For launch, each folded solar wing is drawn against the spacecraft at four points by M6 bolts of 10 kN that are later broken on command, and at each point the wing needs something for the bolt to pull on, eight in the year. The wing panel is a 45.4 mm honeycomb sandwich with 0.2 mm skins and a 20 mm hole through it; the bolt arrives from the solar-cell side through a cone 14 mm across at its base, 60° included and 4 mm high, whose base lies 6 mm above the front skin. A 45 kg wing shakes at 5 g, and the joint has to part freely after months in the cold.

The panel would crush under 10 kN, so the bolt's pull mustn't pass through it. A solid post does this: its threaded end is drawn straight onto the cone, and the clamp force stays between thread and tip.

What reaches the panel is the wing's own load, 45 × 9.81 × 5 / 4 = 0.55 kN. A 50 mm flange, 3 mm thick, lies against the rear skin, so it holds the panel from behind when the wing shakes outward. The pressure is 550 / (π × (25² - 10²)) = 0.3 MPa. When the wing shakes inward, the panel pulls as hard on the glue under the flange, and 0.3 MPa is little for a structural epoxy.

The 19.8 mm shank leaves a 0.1 mm bond line in the hole and ends 6 mm above the front skin. There a 60° cup, 14 mm across, takes the cone and any shear. Its walls are too steep to wedge, so the joint lets go.

The M6 hole is 22 mm deep from the tip, which leaves 15 mm of thread below the cup. All of it turns from one 6061-T6 bar.

The model, in CadQuery:

```python
"""Lock post."""

import cadquery as cq

LEAD_IN = 0.5
BOND = 0.1  # bond line
RELEASE_BOLT = 6
ANCHOR_TAP = 22
CONE_D = 14
CONE_ANGLE = 60
WING_SKIN, WING_CORE = 0.2, 45
PANEL = WING_CORE + 2 * WING_SKIN
LOCK_PROUD = 6
POST_HOLE = 20
POST_FLANGE = 25
POST_R = POST_HOLE / 2 - BOND


def make_lock_post():
    """z = 0 is the outside of the panel's rear skin; the cup is at the +z end, on the cells' side."""
    return (
        cq.Workplane("XY")
        .circle(POST_FLANGE)
        .extrude(-3)
        .faces("<Z")
        .edges()
        .chamfer(LEAD_IN)
        .faces(">Z")
        .workplane()
        .circle(POST_R)
        .extrude(PANEL + LOCK_PROUD)
        .faces(">Z")
        .edges()
        .chamfer(LEAD_IN)
        .faces(">Z")
        .workplane()
        .cskHole(RELEASE_BOLT, CONE_D, CONE_ANGLE, depth=ANCHOR_TAP)
    )


result = make_lock_post()
```
